Inside a lamp's arm tube, a balance spring pulls on a flat link 1.52 mm thick. This plate, used as a pair with the link between them, holds the link's end pin in place. The datum is the tube's pivot, x forward, y up.

The pair sits on the 4 mm pivot shank at the datum, on a fixed 4 mm pin at (13.1, -9.2), and holds the link's pin, with 3 mm ends, at (0, -22). The pull is up to 184 N, and its direction runs from 32° forward of straight down to 69° rearward.

The tube is 12.7 mm square with a 0.8 mm wall. It swings about the datum, pointing between 220° and 293° from forward. Slots 5 mm wide let the plates out through its front and back walls, but those walls are uncut until 1.5 mm past the pivot, and the slots' round ends reach the full width only at 4 mm. The link needs 0.2 mm of play. 40,000 plates a year.

The slot decides the thickness. Link and play take 1.72 mm of its 5 mm. Two plates of 1.21 mm make 4.14, which leaves about 0.4 mm on each side. Each plate takes half the pull, and its 2.9 mm hole then bears at 92 / (2.92 × 1.21) = 26 MPa, so thin S355 sheet is strong enough.

A full triangle between the three pins would hit the tube: the uncut wall beside the pivot sweeps through the space between the pivot and the fixed pin. So I leave that side open. One leg runs from the pivot down to the link's pin, and another from there up to the fixed pin.

The tube at 293° sets the first leg's rear edge. There the slot's round end comes closest, and at the plates' outer faces it starts 2.6 mm past the pivot. An edge 0.3 mm further back would meet it with no clearance. So the edge runs from x = -3.9 at its top corner to -3.5 at its bottom one, and clears the slot's end by 0.3 mm. The top corner's radius is 3.9 mm, because two of 4.1 wouldn't fit in the 8.1 mm between the top corners. This still leaves 1.8 mm of steel beside the pivot's hole.

The pivot's hole is 4.1 mm, to slip over the shank. The other two are 0.08 mm smaller than their pins and are pressed on, which keeps the pair spaced and centred in the slot without more fasteners. The plate is stamped in a progressive die, tumbled and blackened.

CAD program (CadQuery, mm):

```python
"""Anchor plate. A pair of them carries the lower link's pin inside the front tube. They are pressed on that pin and on their stay, which centres them in the slots."""

from math import cos, radians, sin
import cadquery as cq


def polar(length, angle):
    return (length * cos(radians(angle)), length * sin(radians(angle)))


PIVOT_HOLE = 4.1
PIN_D = 4
PIN_END_D = 3
STAY, ANCHOR = polar(16, -35), (0, -22)  # from the front pivot: the pin that stays the anchor plates, and the lower link's pin
ANCHOR_T = 1.21
ANCHOR_TIGHT = 0.08
# The rear edge, between the first two corners, clears the round end of the tube's slot by 0.3 mm
ANCHOR_OUTLINE = [(-3.9, 4.2, 3.9), (-3.5, -32, 3.8), (18.7, -9, 3.9), (13, -3.5, 3.9), (2, -14.2, 1.2), (0.4, -5.9, 2), (4.2, -2.6, 3), (4.2, 4.2, 4.1)]
ANCHOR_HOLES = [((0, 0), PIVOT_HOLE), (STAY, PIN_D - ANCHOR_TIGHT), (ANCHOR, PIN_END_D - ANCHOR_TIGHT)]


def rounded(corners, thickness):
    """A plate from corners (x, y, radius)."""
    body = cq.Workplane("XY").polyline([c[:2] for c in corners]).close().extrude(thickness)
    for x, y, r in corners:
        body = body.edges(cq.selectors.NearestToPointSelector((x, y, thickness / 2))).fillet(r)
    return body


plate = rounded(ANCHOR_OUTLINE, ANCHOR_T)
for point, d in ANCHOR_HOLES:
    plate = plate.cut(cq.Workplane("XY").moveTo(*point).circle(d / 2).extrude(ANCHOR_T))

result = plate
```
